The back of a wall cabinet comes in two pieces, because no packed part may be wider than 350 mm; this is the right-hand one, and with two per cabinet the need is 40,000 a year. From the cabinet's middle and underside, the side's rebate runs from 285 to 296 mm outward and is 4 mm deep, with pilots for 3 mm screws at 290.5 mm, at heights 43, 163, 283 and 403. The bottom and a rail have such pilots at 50 and 190 mm, at heights 6 and 409, and the rail has a 9 mm hole for a wall screw at 150 mm, height 409. A strip with a 1 mm web stands on the middle line, the top's border starts at height 434, screw heads 1 mm high must stay inside the rebate, and the piece has to keep the box square in damp air.

Squareness comes from a sheet screwed along three edges, and a thin one is enough. The 4 mm rebate less a 1 mm head leaves 3 mm, so it is 3 mm MDF, painted on all faces and edges. Plain MDF swells in damp air, so the board is the moisture-resistant grade, MDF.H.

The piece is 294 x 433 mm. Across the width that leaves 0.75 mm of play at the rebate and the same at the strip's web, so sawing errors and paint don't force the sides apart. It stops 1 mm below the top's border.

Eight 3.5 mm holes clear the 3 mm screws, and the 9 mm hole matches the rail's, so the cabinet can still shift on its wall screws. All the holes are plain, without countersinks. Turned round, the same piece is therefore the left half, and one drilling pattern serves both.

CAD program (CadQuery, mm):

```python
"""Back. The right half; turned round, it is the left one."""

import cadquery as cq

BODY_W = 600
SIDE_H = 422
BOARD_T, SIDE_T = 12, 15
INNER_X = BODY_W / 2 - SIDE_T
MID_Z, BORDER_Z = BOARD_T + SIDE_H / 2, BOARD_T + SIDE_H
SMALL_CLEAR = 3.5
WALL_HOLE = 9  # the cabinet is levelled by 2 each way before the wide heads clamp it
BACK_T, BACK_W, BACK_H = 3, 294, 433
REBATE_W = 11
STRIP_WALL = 1
WALL_SCREW_X, ROW_X = 150, (50, 190)  # wall screws; back screws into rail and bottom
HANGER_ROW_DROP = 25  # a drill's chuck on the wall screws passes under the front border
SIDE_ROW_N, SIDE_ROW_PITCH = 4, 120  # back screws into a side
BACK_X = (INNER_X + REBATE_W + STRIP_WALL / 2 - BACK_W) / 2
HANGER_ROW_Z = BORDER_Z - HANGER_ROW_DROP
SIDE_ROW_Z = [(k - (SIDE_ROW_N - 1) / 2) * SIDE_ROW_PITCH for k in range(SIDE_ROW_N)]
BACK_SCREWS = [(INNER_X + REBATE_W / 2, MID_Z + z) for z in SIDE_ROW_Z] + [(x, z) for z in (BOARD_T / 2, HANGER_ROW_Z) for x in ROW_X]

back = (
    cq.Workplane("XY")
    .box(BACK_W, BACK_T, BACK_H, centered=(False, True, False))
    .translate((BACK_X, 0, 0))
    .faces("<Y")
    .workplane(origin=(0, 0, 0))
    .pushPoints(BACK_SCREWS)
    .hole(SMALL_CLEAR)
    .pushPoints([(WALL_SCREW_X, HANGER_ROW_Z)])
    .hole(WALL_HOLE)
)

result = back
```
